One piece on a toy robot's back turns a cam's motion into arm and head movement. Heights are in mm above its pivot.

- Pivot: a 3.4 boss, with a 4.6 washer over it.
- Cam: 5.6 across, 1.05 off its shaft's axis, which is at 14.6.
- Winding shaft: 1.5 thick, passes through at 24.8.
- Arms: a tail with a 2.6 round knuckle is sprung inward against each side, at heights 27.7 to 29.8. At rest the knuckles need an edge 11.7 from the middle.
- Head: a lever 10.3 long hangs from an axis at 40.4 and ends in a 2.6 round knob. It must follow to both sides.
- Depth: 2.2 between the torso and the large cam.

It sways about twice a second. With the key forced and the arms held, the cam pushes with 11 N at mid-sway, and harder near the ends. 500,000 a year.

The cam moves sideways by 1.05 mm at 14.6 mm, so the piece leans 4.1 degrees each way. That moves the arms' edges about 2 mm each way.

It is a 1.8 mm ABS plate from a two-plate mould, which leaves 0.4 mm of the depth free. The cam runs in an upright slot 5.8 mm wide and 8.7 mm long. The slot drives sideways only and lets the cam rise and fall. About 2.1 mm of plate remains on each side of it to take the 11 N.

The winding shaft moves 1.8 mm sideways relative to the plate. A window 6.4 mm wide clears it by about 0.7 mm at both ends.

The top spreads into wings with upright edges at 11.7 mm, straight from about 26 to 32.7 mm high, which is more than the knuckles cover. Between them a notch 2.8 mm wide takes the head's knob with 0.2 mm of play, and flares above so that the lever can tilt.

The part in build123d (millimetres):

```python
"""Rocker, as seen from the robot's front. The origin is on the pivot's axis, with y up and z forward from the seam in the
middle of the torso's depth, so the plate lies at z = -6.4 to -8.2. The heights below are above the table, with the pivot at 33.6.
"""

from build123d import *

PLAY = 0.2  # on the pivot's diameter, and on the widths of the cam's slot and the knob's notch
EDGE = 0.35
OUTPUT_Z = 48.2
CROTCH_Z = 33.6
PIVOT_D = 3.4
KNOB_D = 2.6
ROCKER_Y = (6.4, 8.2)
ROCKER_EYE_D = 5.6
WING_X, WING_TOP, WING_BOTTOM = 11.7, 67.8, 59
ROCKER_WAIST = [(3.2, 38), (4.9, 44.5), (5.2, 51.8)]
NOTCH_X, NOTCH_KNEE, NOTCH_BOTTOM = 3.7, 64.5, 62.1
ROCKER_WINDOW_Z, ROCKER_WINDOW_W, ROCKER_WINDOW_H = 56.9, 6.4, 6
SMALL_CAM_D, SMALL_THROW, SLOT_OVERRUN = 5.6, 1.05, 0.4


def level(z):
    return Plane.XY.offset(z)


slot_x = (KNOB_D + PLAY) / 2
left = [(ROCKER_EYE_D / 2, CROTCH_Z), *ROCKER_WAIST, (WING_X, WING_BOTTOM), (WING_X, WING_TOP),
        (NOTCH_X, WING_TOP), (slot_x, NOTCH_KNEE), (slot_x, NOTCH_BOTTOM)]
with BuildPart() as rocker:
    with BuildSketch(level(-ROCKER_Y[0])) as outline:
        Polygon(*[(x, z - CROTCH_Z) for x, z in left], *[(-x, z - CROTCH_Z) for x, z in reversed(left)], align=None)
        fillet([v for v in outline.vertices() if v.Y > 1 and abs(abs(v.X) - slot_x) > 0.1], 1.5)
        fillet([v for v in outline.vertices() if abs(abs(v.X) - slot_x) < 0.01], EDGE)
        Circle(ROCKER_EYE_D / 2)
        with Locations((0, OUTPUT_Z - CROTCH_Z)):
            SlotCenterToCenter(2 * (SMALL_THROW + SLOT_OVERRUN), SMALL_CAM_D + PLAY, rotation=90, mode=Mode.SUBTRACT)
        with Locations((0, ROCKER_WINDOW_Z - CROTCH_Z)):
            RectangleRounded(ROCKER_WINDOW_W, ROCKER_WINDOW_H, 1.5, mode=Mode.SUBTRACT)
        Circle((PIVOT_D + PLAY) / 2, mode=Mode.SUBTRACT)
    extrude(amount=ROCKER_Y[0] - ROCKER_Y[1])

result = rocker.part
```
